- Hinge for one gripper jaw.
- Two hard anodised aluminium cheeks, each 11.7 mm thick and 12.6 mm apart, have 5 mm bores in line. Nothing may stand out of their outer faces, 36 mm apart.
- Between them sits the jaw, 12.5 mm wide, also with a 5 mm bore. The pin has to turn with it; an M4 set screw in the jaw points at the pin's middle.
- Load: 450 N across the pin, or 900 N when one jaw blocks, through 94° of swing.
- It must push out by hand for repair after 5 million cycles. Quantity: 3,000 a year.

The long cheek bores make the better bearing, so the pin is fixed to the jaw and turns in them. At 4.95 mm it has 0.05 mm of play. About 11 mm of each cheek carries load, so 900 N gives 900 / (2 × 11 × 4.95) = 8 MPa.

It is turned from drawn 100Cr6, hardened and centreless ground, one diameter from end to end apart from a groove. The groove, 4.2 mm across and 4.2 wide, takes the set screw. It holds the pin endways, and any burr the screw raises stays below the running surface, so the pin still pushes out.

A length of 35.6 mm leaves each end 0.2 mm below the face. The 0.45 mm end chamfers lead it through three bores in a row.

CAD program (FreeCAD, mm):

```python
"""Pivot pin."""

import FreeCAD as App
import Part
from FreeCAD import Vector

PIVOT_D = 5
PIN_D = PIVOT_D - 0.05
PIN_LENGTH = 35.6
PIN_CHAMFER = 0.45
PIN_GROOVE_D, PIN_GROOVE_WIDTH = 4.2, 4.2

pin = Part.makeCylinder(PIN_D / 2, PIN_LENGTH, Vector(0, 0, -PIN_LENGTH / 2))
rims = [e for e in pin.Edges if isinstance(e.Curve, Part.Circle)]
pin = pin.makeChamfer(PIN_CHAMFER, rims)

groove_base = Vector(0, 0, -PIN_GROOVE_WIDTH / 2)
groove = Part.makeCylinder(PIN_D, PIN_GROOVE_WIDTH, groove_base).cut(
    Part.makeCylinder(PIN_GROOVE_D / 2, PIN_GROOVE_WIDTH, groove_base)
)
pin = pin.cut(groove)

result = pin
Part.show(result)
```
